This plate is the floor of a 1.57 kg helicopter drone; it joins legs, tail boom and upper deck and carries the power board, the motor controllers and wiring. From the rotor axis, nose toward −x, it takes M3 screws at x −112, −56, 48, y ±22 (posts) and x 102, 124, y ±8.5 (boom clamp); M2 at x −63.5, 55.5, y ±29.5 (legs) and x −47.5, −12.5, y ±13.5 (board); 2.2 mm screws at x −85, −32, 28, 80, y ±29.5; and 2.9 mm screws at x 108, y ±22, into two rails beneath, which are 14 mm deep, taper to 11 mm between x 40 and x 130, and are notched 5.5 mm for the legs. A servo lead drops through at x 87, y −5.5, side frames leave 29.3 mm either side of centre at x −121 and 33.6 mm at x −90, a 3 g landing puts 11.6 N on each of four feet, and ten are made a year.

The deck has to hold 28 screws in one plane, insulate the power board and fit between frames that close toward the nose. I rout it from 2 mm fabric-base phenolic sheet. It doesn't conduct, so a chafed lead or a screw end can't short through it, as could happen on carbon plate. Two millimetres is enough. Lengthwise, the rails carry the bending. Across, the sheet takes it from the legs: 11.6 N at a foot 87 mm outside the rail makes 1.0 N m, and if only 30 mm of the sheet's length carries that, the stress is 50 MPa, half of the 100 MPa or so that such sheet bears.

The outline is 253 mm long and 66 mm wide, which leaves 2.25 mm of sheet outside the 2.5 mm holes at y ±29.5. It narrows to 48 mm at both ends; at the nose this keeps it clear of the frames. All holes are plain clearance holes, so one set-up cuts everything. An 11 x 22 mm window at x 87.5 passes the servo lead with its plug. A second window, 26 x 20 mm, lies at x 25. The plate weighs about 41 g (30 cm³ at 1.36 g/cm³).

CAD program (build123d, mm):

```python
"""Lower deck."""

import math
from build123d import *

SIDES = (-1, 1)
CUT = Mode.SUBTRACT
CLEAR = {2: 2.2, 2.2: 2.5, 2.5: 2.8, 2.9: 3.2, 3: 3.4}
DECK_T = 2
RAIL_Y = 22
RAIL_SCREW_X = 108
LOWER_DECK = [(-121, 24, 4), (-90, 33, 20), (86, 33, 20), (132, 24, 4)]  # half outline: x, y, corner radius
LOWER_WINDOWS = [(25, 0, 26, 20), (87.5, 2, 11, 22)]  # x, y, length, width
GEAR_X, FOOT_X, FOOT_Y, LEG_ANGLE = -4, 139, 109, 45
LEG_SCREW_Y = 29.5
TAB_X = (-85, 80)
TAB_Y = 29.5
BOOM_X0 = 96
CLAMP_BOLTS = [(BOOM_X0 + x, s * 8.5) for x in (6, 28) for s in SIDES]
BOARD_X = -30
BOARD_HOLES = [(a * 17.5, b * 13.5) for a in SIDES for b in SIDES]
SHIELD_LEGS = [(x, s * TAB_Y) for x in (-32, 28) for s in SIDES]


def outline(corners, plane=Plane.XY):
    """A face through corners (x, y) or (x, y, radius)."""
    with BuildSketch(plane) as sketch:
        Polygon(*[c[:2] for c in corners], align=None)
        for x, y, r in [c for c in corners if len(c) > 2 and c[2]]:
            fillet(sketch.vertices().sort_by_distance((x, y, 0))[0], r)
    return sketch.sketch


def both_sides(half):
    """The corners of a shape that is symmetric about x."""
    return [(x, -y, r) for x, y, r in half] + half[::-1]


LEG_CORNERS = [(a, b) for a in SIDES for b in SIDES]  # front or rear, left or right


def leg_way(a, b):
    return Vector(a * math.cos(math.radians(LEG_ANGLE)), b * math.sin(math.radians(LEG_ANGLE)), 0)


def leg_run(y):
    """How far along the leg, from its toe, it crosses y."""
    return (y - FOOT_Y) / math.sin(math.radians(LEG_ANGLE))


def on_leg(a, b, run, z=0):
    return Vector(GEAR_X + a * FOOT_X, b * FOOT_Y, z) + leg_way(a, b) * run


STANDOFFS = [(x, s * RAIL_Y) for x in (-112, *[on_leg(a, 1, leg_run(RAIL_Y)).X for a in SIDES]) for s in SIDES]
LEG_SCREWS = [tuple(on_leg(a, b, leg_run(LEG_SCREW_Y)))[:2] for a, b in LEG_CORNERS]
TABS = [(x, s * TAB_Y) for s in SIDES for x in TAB_X]
BOARD_SCREWS = [(BOARD_X + x, y) for x, y in BOARD_HOLES]
LOWER_HOLES = {CLEAR[3]: [*STANDOFFS, *CLAMP_BOLTS], CLEAR[2.9]: [(RAIL_SCREW_X, s * RAIL_Y) for s in SIDES], CLEAR[2.2]: [*TABS, *SHIELD_LEGS], CLEAR[2]: [*LEG_SCREWS, *BOARD_SCREWS]}


def window(x, y, length, width):
    with BuildSketch() as opening:
        with Locations((x, y)):
            RectangleRounded(length, width, 3)
    return opening.sketch


half = LOWER_DECK
holes = LOWER_HOLES
windows = LOWER_WINDOWS

with BuildPart() as deck:
    extrude(outline(both_sides(half)), DECK_T)
    for opening in windows:
        extrude(window(*opening), DECK_T, mode=CUT)
    with BuildSketch():
        for d, places in holes.items():
            with Locations(*places):
                Circle(d / 2)
    extrude(amount=DECK_T, mode=CUT)

result = deck.part
```
